A guide link keeps a pallet truck's lifting frame upright while it rises. Two of these plates join its two pivot tubes.
- Tubes: 32 outside diameter, parallel, 130 between axes.
- Plates: inner faces 52 either side of the truck's centre.
- Load: up to 10 kN along the link, push or pull, for the pair.
- Motion: 50° about the chassis tube.
- A flush proximity switch, 12 in diameter with a range of 4, must see one plate's outer side at the lower end of the swing. Its face lies 66.7 from the truck's centre. Its axis is then 80 along the link from the chassis pivot and 21 below the line between the pivots.
- 400 a year.

Strength asks little here: 5 kN on the section beside a tube hole, 19.6 x 12.7 mm, is 20 MPa. The switch sets the width. Its axis lies 21 mm off the link's centre line, so a half width of 26 puts the plate's edge 5 mm beyond it and covers nearly the whole face.

The thickness of 12.7 mm brings the outer side to 64.7 from the truck's centre. That is 2 mm from the switch, half its range.

The outline is two 26 mm radii joined by straight sides, laser-cut from S355. The holes are 32.4, so the tubes slide in before welding and the plates can be squared to them. The shape is symmetrical, and either plate fits either side and either way round.

The part in CadQuery (millimetres):

```python
"""Link plate."""

import cadquery as cq

T13 = 12.7
LEVER = 130
TUBE_D = 32

link = (
    cq.Workplane("XY")
    .center(LEVER / 2, 0)
    .slot2D(LEVER + 2 * 26, 2 * 26)
    .extrude(T13)
)

# Round holes in the sketch.
holes = (
    cq.Workplane("XY")
    .pushPoints([(0, 0), (LEVER, 0)])
    .circle((TUBE_D + 0.4) / 2)
    .extrude(T13)
)

result = link.cut(holes)
```
